Job: carry one pump piston's ball across a flat, nitrided iron face that stands at an angle to the piston. At 1,800 rpm the slipper runs round on a radius of 57 to 60 mm.

The ball is 19.96 mm in diameter on a 14 mm neck, and its centre runs 14 mm above the face. The piston tilts by up to 20° and presses with 15.8 kN along its own axis, which makes 15.9 to 16.9 kN square to the face. Oil at the cylinder's pressure, up to 350 bar, arrives through the ball.

During suction the slipper must pull the piston out. A retainer plate, its underside 5 mm above the face, holds it down; each slipper sits in a 27.5 mm hole and wanders up to 2 mm from its centre. Neighbouring slippers come as close as 38 mm, centre to centre. Nine per pump, 10,800 a year.

At about 11 m/s bare contact under 16 kN would seize, so oil has to carry most of the load. The slipper is turned from aluminium bronze, which runs on nitrided iron and is ductile enough to swage.

- A 1.5 mm hole feeds a 16 mm pocket in the sole. With pressure falling across the land to 32.4 mm, the oil carries about 15.5 kN, or 92 to 97% of the load. It stays below 100%, so the slipper does not lift off.
- The flange is 34 mm across and 5 mm thick. The retainer still covers it all round when the 23 mm cup touches the side of its hole, and neighbours keep 4 mm apart.
- The socket is 20 mm. Its 1.5 mm lip is swaged over the ball to 3.5 mm past the centre, where the mouth is 18.7 mm and holds the ball for the suction pull.
- The sole is lapped flat, with a small chamfer at its edge.

The part in CadQuery (millimetres):

```python
"""Slipper. The origin is the ball's centre; the sole, which runs on the face, is at z = -14."""

from math import sqrt
import cadquery as cq

BALL_R = 9.98
SOLE, SOLE_D, SOLE_T, SOLE_EDGE, SOLE_POCKET_D, CUP_D, LIP_H = 14, 34, 5, 0.8, 16, 23, 3.5  # oil in the pocket and across the land carries 92 to 97% of the load

SOCKET_R = BALL_R + 0.02
SLIPPER_FOOT = [(SOLE_D / 2 - SOLE_EDGE, -SOLE), (SOLE_D / 2, SOLE_EDGE - SOLE), (SOLE_D / 2, SOLE_T - SOLE), (CUP_D / 2, SOLE_T - SOLE), (CUP_D / 2, 0)]

mouth = sqrt(SOCKET_R**2 - LIP_H**2)
slipper = (
    cq.Workplane("XZ")
    .polyline([(0, -SOLE), *SLIPPER_FOOT, (mouth + 1.5, LIP_H), (mouth, LIP_H)])
    .threePointArc((SOCKET_R / sqrt(2), -SOCKET_R / sqrt(2)), (0, -SOCKET_R))
    .close()
    .revolve(360, (0, 0, 0), (0, 1, 0))
    .faces("<Z")
    .workplane(origin=(0, 0, -SOLE))
    .cboreHole(1.5, SOLE_POCKET_D, 0.6)
)

result = slipper
```
